- Make 120 a year of the supports by which a vacuum chamber stands on its three pedestals.
- Datum: the chamber's axis and the underside of its bottom plate, which is 304L and 206 mm across. A pipe 154 across runs down from its middle.
- Each pedestal has a flat top, 20 mm radially by 50 across, centred 123 from the axis. Its height is cut to suit.
- Two M8 screws, 28 apart across the radius at 123, come down through 24 mm washers into the pedestal. Expect the chamber's supports to sit up to 1 mm out of place.
- M8 bolts on a 181 circle end 22.6 below the plate, and 6.8 mm nuts must pass over their ends.
- Worst loads: 6.4 kN sideways from a seized pump; downward, 770 N at the very most.
- Indoors, on the air side; bakes at 150 °C.

The lug bridges from the plate's rim, 103 mm from the axis, to screws at 123. It is a sawn piece of 50 x 8 bar, 47 long, with two drilled holes. In 304L it welds to the plate and can be cleaned and polished with it.

It runs from 88 to 135 mm from the axis. That gives 15 mm of overlap under the plate at the middle, keeps 11 mm off the pipe, and covers the whole pedestal top.

The width is set by the sideways pull. At the plate's rim 6.4 kN on a 20 mm lever gives 6400 x 20/(8 x 50²/6) = 38 MPa. Downward, even 770 N on one lug gives 770 x 20/(50 x 8²/6) = 29 MPa.

At 8 mm thick it leaves 22.6 - 8 = 14.6 mm above the bolt ends, enough for the 6.8 nuts. The holes are 10 mm, so an M8 screw can sit 1 mm off centre any way, and the wide washers cover them.

The part in build123d (millimetres):

```python
"""Wide lug. x points outward, with the chamber's axis at x = -123; z = 0 is the lug's underside, and its top at z = 8 meets the plate."""

from build123d import *

LUG_L, LUG_W, LUG_T, LUG_FROM = 40, 20, 8, -35
PEDESTAL_W, PEDESTAL_PITCH, WIDE_LUG_L = 50, 28, 47
LUG_HOLE = 10
UP = (Align.CENTER, Align.CENTER, Align.MIN)
PEDESTAL_HOLES = GridLocations(0, PEDESTAL_PITCH, 1, 2).local_locations


def make_lug(length=LUG_L, width=LUG_W):
    with BuildPart() as part:
        with Locations((LUG_FROM + length / 2, 0)):
            Box(length, width, LUG_T, align=UP)
    return part.part


blank = make_lug(WIDE_LUG_L, PEDESTAL_W)
with BuildPart() as part:
    add(blank)
    with Locations(PEDESTAL_HOLES):
        Hole(LUG_HOLE / 2)

result = part.part
```
